Hot oil leaves a helium pump's sump through this nozzle on its way to the cooler, an estimated 3.4 L/min; 1,500 are needed a year. Measured outward from the pump's upright axis, it lies level in a 15.2 mm hole in a steel head whose 4 mm wall reaches from 89 to 93 mm, and it takes a stainless tube of 9.53 × 0.9 mm that ends at 96 and bends upward from 110. The pump's foot, a 4 mm plate welded round the head, passes 10.5 mm under the nozzle and reaches out to 112. The oil has up to 21 bar and 110 °C, the joint is proof-tested at 27.5 bar, and it has to stay tight for years on a pump that shakes 58 times a second.

A thin stainless tube is hard to weld straight into a 4 mm steel wall, so a turned nozzle of S235 goes between: welded to the head, brazed to the tube. At 15 mm outside and 7 mm bore it has a 4 mm wall beside the weld, as thick as the head, so both take the heat alike. The seam runs all round it outside the head, and is welded before the foot goes on, which would leave a torch only 10.5 mm under the nozzle. Pressure would ask for far less: 2.75 MPa × 9.65 / (2 × 2.7) = 5 MPa at the socket. That socket is 9.65 mm wide, which leaves a thin gap for the brazing alloy, and 10 mm deep; the narrower bore forms the shoulder on which the tube stops. It lies wholly outside the head, and the nozzle ends at 106 mm, 4 mm before the tube's bend. In the 7 mm bore the oil moves at 57,000 mm³/s / 38.5 mm² = 1.5 m/s.

The part in OpenSCAD (millimetres):

```openscad
// Sump stub. Its inner end, 82 mm from the pump's axis, lies on z = 0; z points outward.

$fn = 96;

BRAZE_GAP = 0.1;
SUMP_STUB = [15, 24];
SOCKET = 10;
THREE_EIGHTHS = [9.53, 0.9, 19];
CHAMFER = 0.5;
eps = 0.01;

function drill_size(d) = round(20 * d) / 20;

function stub_bore(tube) = round(tube[0] - 2.7);

function port(tube) = drill_size(tube[0] + BRAZE_GAP);

// A stepped bore on the z axis; each step is [diameter, from, to].
module bore(steps) {
    for (s = steps)
        translate([0, 0, s[1]])
            cylinder(d = s[0], h = s[2] - s[1]);
}

// A plain nozzle with a brazing socket at its top.
module stub(d, length, tube) {
    difference() {
        union() {
            cylinder(r1 = d / 2 - CHAMFER, r2 = d / 2, h = CHAMFER);
            translate([0, 0, CHAMFER])
                cylinder(d = d, h = length - CHAMFER);
        }
        bore([
            [stub_bore(tube), -eps, length + eps],
            [port(tube), length - SOCKET, length + eps]
        ]);
    }
}

stub(SUMP_STUB[0], SUMP_STUB[1], THREE_EIGHTHS);
```
